A motor brake's friction disc has to turn with the rotor yet slide along it. The hub between them is needed, 3,000 a year.

From the rotor shaft's 14 mm shoulder, measured rearward: the hub's seat is 12.03 mm across and 10 mm long. It holds a parallel key, 4 × 4 × 8 mm with round ends, which stands 1.5 mm out of the shaft at mid-seat. The disc occupies 4.6 to 10.6 mm. Its bore is a 17.2 mm square with 3 mm corner radii, in a moulded compound that dislikes point loads. Behind it, at 10.6 mm, a steel plate that doesn't turn has a 16 mm bore.

The brake can slip at 2.7 N·m. At assembly the disc comes on from the rear, hidden in its case, while someone turns the shaft until it engages. The hub must help with that. It runs dry, at up to 4500 rpm.

The disc's square bore suggests bright square bar: 17 mm C45, sawn, turned and reamed, with flats that need no milling. They leave 0.1 mm a side for sliding.

The bar's corners are turned off to 20 mm; 21 mm isn't enough. The disc's rounded corners reach 21.8 mm on the diagonal, but its flats end 5.6 mm from their middle, and at 21 mm the hub's would run on to 6.2 mm. There the hub's edges would clear the rounded corners by only 0.05 mm, and under torque they would dig into them, which the compound dislikes. At 20 mm the hub's flats stop at 5.3 mm, and torque goes through the disc's flats.

The rear end has a cone that starts at 15 mm, below the flats, and reaches 20 mm after 2 mm. It centres the hidden disc, which then drops on when the square lines up.

The keyway points at a corner of the square. There at least 1.5 mm of steel is left round it ahead of the cone; under a flat it would be 0.7 mm. On the cone the steel runs out: the keyway reaches 7.8 mm from the axis and the nose only 7.5 mm, so the slot breaks through the last 0.4 mm. The key stops 1 mm short of the rear end and doesn't load that part, but the slot's edges must be deburred there after broaching, as the disc may brush them. At 2.7 N·m the key carries 450 N on 4 × 1.5 mm, or 75 MPa.

The reamed 12 mm bore presses on the seat by 0.03 mm, and a 0.3 mm chamfer at the shoulder end starts it.

The model, in CadQuery:

```python
"""Brake hub. Square bar with its corners turned off; the keyway lies on +X. Its rear end is at z = 0, and the shaft's shoulder at z = 10."""

import cadquery as cq

BRAKE_SEAT_D = 12
BRAKE_HUB_L = 10
KEY_W = 4
KEY_HUB_DEPTH = 1.8
SQUARE_W = 17
SQUARE_TURNED_D = 20  # the hub's flats end before the disc's rounded corners begin
SQUARE_NOSE_D = 15
SQUARE_NOSE_L = 2
BORE_CHAMFER = 0.3

# the cone starts below the flats, and leads the hub into the disc
turned = (
    cq.Workplane("XZ")
    .polyline([
        (BRAKE_SEAT_D / 2, 0),
        (SQUARE_NOSE_D / 2, 0),
        (SQUARE_TURNED_D / 2, SQUARE_NOSE_L),
        (SQUARE_TURNED_D / 2, BRAKE_HUB_L),
        (BRAKE_SEAT_D / 2 + BORE_CHAMFER, BRAKE_HUB_L),
        (BRAKE_SEAT_D / 2, BRAKE_HUB_L - BORE_CHAMFER),
    ])
    .close()
    .revolve(360, (0, 0), (0, 1))
)

square = (
    cq.Workplane("XY")
    .rect(SQUARE_W, SQUARE_W)
    .extrude(BRAKE_HUB_L)
    .rotate((0, 0, 0), (0, 0, 1), 45)
)

keyway = cq.Workplane("XY").box(
    BRAKE_SEAT_D / 2 + KEY_HUB_DEPTH, KEY_W, BRAKE_HUB_L, centered=(False, True, False)
)

hub = turned.intersect(square).cut(keyway)

result = hub
```
